A gas spring that helps to lift a scanner's hood pivots on the inside of a 3 mm side wall, and needs a pin there; 80 a year. Its eye is 10 mm wide with an 8 mm bore, and the eye's middle lies 14 mm in from the wall's inner face. An M5 x 10 screw comes from outside through a 5.5 mm hole in the wall, and a 6 mm DIN 6799 clip is to keep the eye on. The eye pushes or pulls with up to 41 N across the pin and swivels very little, and a slider on the hood passes 26 mm from the wall.

With 41 N at 14 mm from the wall, the joint sees 0.57 N m of tilt. The pin therefore stands on a 12 mm shoulder, not on its thread: about its edge the screw needs only 570 / 6 = 95 N to keep it seated.

The shoulder is 9 mm long and puts the eye at its place. Beyond it the journal is 7.94 mm, a running fit in the eye, with the clip's groove 10.2 mm along, which leaves 0.2 mm of end play. The whole pin is 22.2 mm long and stays 3.8 mm clear of the slider.

An M5 thread 8.5 mm deep takes the 7 mm of screw that comes through the wall. I turn it from 303 stainless, which cuts well and needs no coating that the eye would rub off.

CAD program (FreeCAD, mm):

```python
"""Wall pin. Z points to the wall: the eye bears on the shoulder at z = 0, and the wall's inner face is at z = 9."""

import FreeCAD as App
import Part
from FreeCAD import Vector

UP = Vector(0, 0, 1)
PITCH = {3: 0.5, 4: 0.7, 5: 0.8, 6: 1, 8: 1.25}
LEAD_IN = 0.5
HALF_W = 265
WALL_T = 3
INNER = HALF_W - WALL_T
STRUT_X = 248
STRUT_PIN_D = 8
STRUT_EYE_W = 10
# DIN 6799
PIN_GROOVE_D = 6
PIN_GROOVE_TOP = -STRUT_EYE_W - 0.2
PIN_GROOVE_W = 0.75


def bore(shape, points, way, d, depth):
    """Round holes into the face that looks along way."""
    return shape.cut([Part.makeCylinder(d / 2, depth, Vector(*p), way * -1) for p in points])


def tap(shape, points, way, d, depth):
    """Blind threads, with the tap drill's run-out."""
    shape = bore(shape, points, way, d, depth)
    return bore(shape, points, way, d - PITCH[d], depth + 3 * PITCH[d])


def turned(*corners):
    """Revolves the half section (radius, z) about Z."""
    points = [Vector(x, 0, z) for x, z in corners]
    face = Part.Face(Part.makePolygon(points + points[:1]))
    return face.revolve(Vector(0, 0, 0), UP, 360)


wall = INNER

r, top = STRUT_PIN_D / 2 - 0.03, PIN_GROOVE_TOP
high = wall - STRUT_X - STRUT_EYE_W / 2
pin = turned(
    (0, high),
    (6, high),
    (6, 0),
    (r, 0),
    (r, top),
    (PIN_GROOVE_D / 2, top),
    (PIN_GROOVE_D / 2, top - PIN_GROOVE_W),
    (r, top - PIN_GROOVE_W),
    (r, top - 2.5),
    (r - LEAD_IN, top - 3),
    (0, top - 3),
)
pin = tap(pin, [(0, 0, high)], UP, 5, 8.5)

result = pin.removeSplitter()
Part.show(result)
```
